Design the floor plate of a bench-top pin inserter; 200 a year, dry room. Datum: x from the middle, y from the front cover's upper bend, 14 ahead of the frame, top at z = 0.

- Frame: two separate sides, y 14 to 636, which close on the plate's edges 646 apart; ledges 18 wide at z = -10 with 4.5 holes at x ±314, y 40, 180, 325, 470, 610.
- Two slides on top, centred at x ±160. M4 threads 43 either side, y 70, 250, 450, 600; 4 mm dowels at +43, y 110 and 500. Motor plate 62 x 92 hangs through at y 581; an 8 mm nut at y 41; a lead at -36.2, y 44.
- Feeder seat: M4 threads at x ±40, y 427 and 562.
- Front and rear covers: from their bends at y 0 and y 650, 1.5 mm rims reach in to y 14 and y 636, flush with the top. Front M3 studs: x ±84, ±275, y 9.
- Below: stiffeners at y 150 and 390, holes x ±90, ±270; earth bar, holes x -275, -225, y 500.

Load: 295 N down on either slide, plus 8 kg each.

The plate has to stay flat under 295 N and take threads from below without breaking its top face. I use 10 mm aluminium 6061. M4 threads 7.1 deep then end in pilot holes 8.2 deep. Steel of that thickness would weigh almost three times as much.

The outline and large openings are laser-cut. The rebates, 1.5 deep and reaching in to y 14 and y 636, are routed so that both cover rims lie flush. Holes are drilled in a jig from both sides.

Each motor opening is 68 x 102, which leaves 3 and 5 mm round the motor plate, so the motor can shift when its belt is tightened. A 14 mm hole gives access to the 8 mm nut.

The slides, feeder seat and front studs get clearance holes, since their threads are in the other piece. Ledges, stiffeners and earth bar screw into the plate. The slide dowels are pressed into 3.98 reamed holes right through.

The model, in CadQuery:

```python
"""Deck."""

import cadquery as cq

BOTH = (-1, 1)
PITCH = {3: 0.5, 4: 0.7, 5: 0.8, 6: 1, 8: 1.25}
CLEARANCE = {3: 3.4, 4: 4.5, 5: 5.5, 6: 6.6}
SLIDE_DOWEL = (4, 12, 6)
PRESS_FIT = 0.02
BASE_W, BASE_D = 690, 650
HALF = BASE_W / 2
RIM = 14
SHEET = 1.5
DECK_T, DECK_W, DECK_EDGE = 10, 646, 4.5
STIFFENER_Y = (150, 390)
MOTOR_PLATE = (92, 62, 6)
WIRE_HOLE = 5.5
Y_X = 160
Y_RIB_V = 43
Y_IDLER = 41
Y_MOTOR = 581
Y_SENSOR = 44
PRESENTER_Y = 377


def under_units(points):
    """Places on the deck of points (u, v) of both Y units, u to the rear and v to the left."""
    return [(s * Y_X - v, u) for s in BOTH for u, v in points]


DECK_SCREWS = [(s * (HALF - 31), y) for s in BOTH for y in (40, 180, 325, 470, 610)]
STIFFENER_X = (-270, -90, 90, 270)
STIFFENER_SCREWS = [(x, y) for y in STIFFENER_Y for x in STIFFENER_X]
RIM_X = (-275, -84, 84, 275)
FRONT_STUDS = [(x, RIM - 5) for x in RIM_X]
SEAT_SCREWS = [(s * 40, PRESENTER_Y + y) for s in BOTH for y in (50, 185)]
BAR_SCREWS = [(-250 + s * 25, 500) for s in BOTH]
Y_PINS = [(u, -Y_RIB_V) for u in (110, 500)]
Y_WIRE_HOLE = (Y_SENSOR, 36.2)
Y_DECK_SCREWS = [(u, v * Y_RIB_V) for u in (70, 250, 450, 600) for v in BOTH]


def tap(body, points, m, depth):
    """Blind threads from the deck's underside, drilled on past the thread."""
    underside = cq.Workplane("XY", origin=(0, 0, -DECK_T)).pushPoints(points)
    thread = underside.circle(m / 2).extrude(depth)
    drill = underside.circle(round(m - PITCH[m], 1) / 2).extrude(depth + 1.6 * PITCH[m])
    return body.cut(thread).cut(drill)


deck = cq.Workplane("XY").box(DECK_W, BASE_D - 2 * DECK_EDGE, DECK_T).translate((0, BASE_D / 2, -DECK_T / 2))

# rebates for the rims of console and rear cover
rebates = (
    cq.Workplane("XY")
    .pushPoints([(0, RIM / 2), (0, BASE_D - RIM / 2)])
    .rect(BASE_W, RIM)
    .extrude(-SHEET)
)

# the Y motors hang through these
motor_openings = (
    cq.Workplane("XY")
    .pushPoints([(s * Y_X, Y_MOTOR) for s in BOTH])
    .rect(MOTOR_PLATE[1] + 6, MOTOR_PLATE[0] + 10)
    .extrude(-DECK_T)
    .edges("|Z")
    .fillet(7)
)
deck = deck.cut(rebates).cut(motor_openings)

deck = (
    deck.faces(">Z")
    .workplane(origin=(0, 0, 0))
    .pushPoints(under_units([(Y_IDLER, 0)]))
    .hole(14)
    .pushPoints(under_units([Y_WIRE_HOLE]))
    .hole(WIRE_HOLE)
    .pushPoints(under_units(Y_DECK_SCREWS) + SEAT_SCREWS)
    .hole(CLEARANCE[4])
    .pushPoints(FRONT_STUDS)
    .hole(CLEARANCE[3])
    .pushPoints(under_units(Y_PINS))
    .hole(SLIDE_DOWEL[0] - PRESS_FIT)
)
deck = tap(deck, DECK_SCREWS + STIFFENER_SCREWS + BAR_SCREWS, 4, 7.1)

result = deck
```
